Top half of a classroom robot's controller case; 20,000 a year. Datum: swing axis, at the seam; x points to the rear. The tray below spans x = -40 to 70, y = ±35, with a 1 mm locating lip. The circuit board's top lies at the seam.

Screws, 2.2 mm, rise at (-24, ±20) and (46, ±27). The outer top is at 12; a lamp window and button flanges need the ceiling at 10.4. Lamp tiles: 5 x 5, 5.6 mm square, pitch 7, centred on x = 42. Buttons: 6.5 mm square at (57, ±23).

Sockets, up to 9.9 wide and 4.8 high: front wall y = -24 (latch to 7.6), -12, 0, 12, 24; -y wall x = 8; +y wall x = -15. Slide switch: -y wall, x = -17. Rear: USB at y = 0, reset key at 17. A buzzer sits under (-5, -25).

Blocks with 8 mm studs on a 10 mm grid stand on top; those at (-15, 5) and (-5, 5) pull with 9 N each.

Nearly every opening in the walls belongs to something on the board, whose top is at the seam. So I cut them all as notches open to the seam. They draw with the mould, and the board drops in with its sockets fitted. Only the vents, higher up, need two small slides.

ABS gives the block sockets their spring. There are eight: a row of six across the case and two in front of it, so that the loaded pair has neighbours for other builds. Each is a blind sleeve with gripping ribs and a floor that keeps studs off the board. The one over the buzzer has no floor and lets the sound out.

Walls are 2.0 mm and the top 1.6. Four 5.5 mm posts reach down to the board and clamp it when the screws pull the tray up. Each lamp tile has its own 5.9 mm opening, so a grid of plastic stays between them and stiffens the field.

The model, in CadQuery:

```python
"""Controller cover. The origin is on the swing axis, 12 below the seam: the brief's z = 0 is z = 12 here."""

import math
import cadquery as cq

PITCH = 10
EDGE = 0.5                      # corner radius of the sleeves and the lamp openings
RIB = 1.0
DRAFT = 0.55
SOCKET, LEAD_IN = 6.4, 0.3
MOUTH = SOCKET + 0.06
STUD_LONG = 8
LAND = 2.8                      # the root of a stud and the foot of a cell are straight for this length
BLIND_POCKET, BLIND_RIBS = 6.9, 2.6             # a socket in a case, and between its ribs
SHELL = 1.2
PILOT = 1.7
LIP, LIP_HIGH, LIP_PLAY = 0.95, 1.0, 0.05               # locates one shell in the next
CASE_X, CASE_WIDE, CASE_HIGH, CASE_SEAM = (-40, 70), 70, 24, 12
CASE_WALL, CASE_SKIN, CASE_CORNER, CASE_EDGE, CASE_DRAFT = 2.0, 1.6, 3, 1, 1
CASE_LONG, CASE_MID = CASE_X[1] - CASE_X[0], sum(CASE_X) / 2
SLEEVE, SOCKET_DEEP = 8.7, 8.3
TOP_SOCKETS = [(-5, y) for y in range(-25, 30, PITCH)] + [(-15, -5), (-15, 5)]
POSTS = [(x, s * y) for x, y in ((-24, 20), (46, 27)) for s in (-1, 1)]
POST = 5.5
LAMP_X, LAMPS, LAMP_PITCH, TILE = 42, 5, 7, 5.6
BUTTONS = [(57, -23), (57, 23)]
BUTTON = 6.5
SWITCH_X = -17
SWITCH = (12.7, 7, 6.6)
KNOB = 3
SWITCH_THROW = 3.5
LEAD_PORT = (7.9, 4.8)          # wide, high: JST PH
SENSOR_PORT = (9.9, 4.8)
BATTERY_PORT = (9.65, 4.4)      # Molex Micro-Fit 3.0
LATCH_NOTCH = (4.6, 8.5)        # room in the wall for the latch to lift
SET_BACK = 0.4                  # port sockets behind the outer face
PORTS = {"battery": (-24, BATTERY_PORT, "front"), "sensor": (-12, SENSOR_PORT, "front"), "elbow": (0, LEAD_PORT, "front"),
         "grip": (12, LEAD_PORT, "front"), "shoulder": (24, LEAD_PORT, "front"), "swing": (8, LEAD_PORT, "side"), "spare": (-15, SENSOR_PORT, "far")}
USB = (8.6, 3.4)
RESET_Y, RESET_HOLE = 17, (3.5, 3.5)
VENT_Z, VENTS = 19, [(7.5, "rear", (8, 2)), (RESET_Y, "rear", (2.4, 2)), (2, "far", (8, 2))]     # place along the wall, wall, size
SOUND_X, SOUND_SLOT, SOUND_SOCKET = -4, (4, 1.6), TOP_SOCKETS[0]


def drafted(sketch, z0, z1, angle=DRAFT):
    """The sketch at height z0, drawn to z1 and narrowing on the way."""
    body = cq.Workplane("XY").placeSketch(sketch).extrude(abs(z1 - z0), taper=angle)
    if z1 < z0:
        body = body.mirror("XY")
    return body.translate((0, 0, z0))


def pad(long, wide, corner=0, at=(0, 0)):
    sketch = cq.Sketch().push([at]).rect(long, wide).reset()
    return sketch.vertices().fillet(corner).reset() if corner else sketch


def posts(places, d, z0, z1):
    """Round posts or holes with draft, d across at z0."""
    one = drafted(cq.Sketch().circle(d / 2), z0, z1).val()
    return cq.Workplane("XY").pushPoints(places).eachpoint(lambda at: one.moved(at))


def blind_socket():
    """A square socket in a case whose outer face is z = 0; two ribs on each side grip the stud that comes from above."""
    taper_deep = SOCKET_DEEP - LAND
    narrowing = 2 * taper_deep * math.tan(math.radians(DRAFT))
    foot = BLIND_POCKET - narrowing
    body = drafted(pad(BLIND_POCKET, BLIND_POCKET), 0, -taper_deep).union(
        cq.Workplane("XY", origin=(0, 0, -SOCKET_DEEP)).rect(foot, foot).extrude(LAND))

    def ribs(z, high, taper=0):
        return (cq.Workplane("XY", origin=(MOUTH / 2 + 1, 0, z))
                .pushPoints([(0, -BLIND_RIBS / 2), (0, BLIND_RIBS / 2)])
                .rect(2 + narrowing, RIB + narrowing).extrude(high, taper=taper))

    pair = ribs(-SOCKET_DEEP, LAND).union(ribs(-taper_deep, taper_deep, DRAFT))
    for turn in (0, 90, 180, 270):
        body = body.cut(pair.rotate((0, 0, 0), (0, 0, 1), turn))
    return body.union(drafted(pad(SOCKET + 2 * LEAD_IN, SOCKET + 2 * LEAD_IN), 0, -LEAD_IN, 45))


def case_outline(inset=0):
    return pad(CASE_LONG - 2 * inset, CASE_WIDE - 2 * inset, max(CASE_CORNER - inset, 1), (CASE_MID, 0))


def wall_place(along, wall):
    """A place on the board at a wall: x points out through the wall, from the front of a socket."""
    x, y, turn = {"front": (CASE_X[0] + SET_BACK, along, 180), "rear": (CASE_X[1] - SET_BACK, along, 0),
                  "side": (along, SET_BACK - CASE_WIDE / 2, -90), "far": (along, CASE_WIDE / 2 - SET_BACK, 90)}[wall]
    return cq.Location(cq.Vector(x, y, CASE_SEAM), cq.Vector(0, 0, 1), turn)


def wall_notches():
    """Openings for the ports, the battery plug's latch, the switch, the USB socket, the reset key and the buzzer's sound; all start at the seam."""
    def notch(place, wide, high):
        return drafted(pad(2 * CASE_WALL + 1, wide, at=(-0.5, 0)), 0, high, CASE_DRAFT).val().moved(place)
    return ([notch(wall_place(along, wall), wide + 0.6, high + 0.3) for along, (wide, high), wall in PORTS.values()]
            + [notch(wall_place(PORTS["battery"][0], "front"), *LATCH_NOTCH),
               notch(wall_place(SWITCH_X, "side"), KNOB + SWITCH_THROW + 0.8, (SWITCH[2] + KNOB) / 2 + 0.3),
               notch(wall_place(0, "rear"), *USB), notch(wall_place(RESET_Y, "rear"), *RESET_HOLE), notch(wall_place(SOUND_X, "side"), *SOUND_SLOT)])


def vent(along, wall, size, out=SET_BACK):
    """A slot through the cover's wall, from its inner face outward."""
    inner = SET_BACK - CASE_WALL - 0.3
    slot = (cq.Workplane("XY", origin=(inner, 0, VENT_Z - CASE_SEAM))
            .box(out - inner, size[0], size[1], centered=(False, True, True)))
    return slot.val().moved(wall_place(along, wall))


ceiling = CASE_HIGH - CASE_SKIN
cover = drafted(case_outline(), CASE_SEAM, CASE_HIGH, CASE_DRAFT).faces(">Z").edges().fillet(CASE_EDGE)
cover = cover.cut(drafted(case_outline(CASE_WALL), CASE_SEAM, ceiling, CASE_DRAFT))
cover = cover.cut(cq.Workplane("XY", origin=(0, 0, CASE_SEAM))
                  .placeSketch(case_outline(CASE_WALL - LIP - 2 * LIP_PLAY)).extrude(LIP_HIGH + 0.2))

for at in TOP_SOCKETS:      # the socket over the buzzer has no floor, and lets its sound out
    deep = STUD_LONG if at == SOUND_SOCKET else SOCKET_DEEP + SHELL
    cover = cover.union(drafted(pad(SLEEVE, SLEEVE, EDGE, at), ceiling, CASE_HIGH - deep))
cover = cover.union(posts(POSTS, POST, ceiling, CASE_SEAM))
cover = cover.cut(posts(POSTS, PILOT + 0.05, CASE_SEAM, ceiling - 2))

socket = blind_socket()
for x, y in TOP_SOCKETS:
    cover = cover.cut(socket.translate((x, y, CASE_HIGH)))
for opening in wall_notches() + [vent(*one) for one in VENTS]:
    cover = cover.cut(cq.Workplane(obj=opening))

lamps = (cq.Workplane("XY", origin=(LAMP_X, 0, ceiling))
         .rarray(LAMP_PITCH, LAMP_PITCH, LAMPS, LAMPS).rect(TILE + 0.3, TILE + 0.3)
         .extrude(CASE_SKIN).edges("|Z").fillet(EDGE))
buttons = (cq.Workplane("XY", origin=(0, 0, ceiling))
           .pushPoints(BUTTONS).rect(BUTTON + 0.4, BUTTON + 0.4)
           .extrude(CASE_SKIN).edges("|Z").fillet(1.2))
cover = cover.cut(lamps).cut(buttons)

result = cover
```
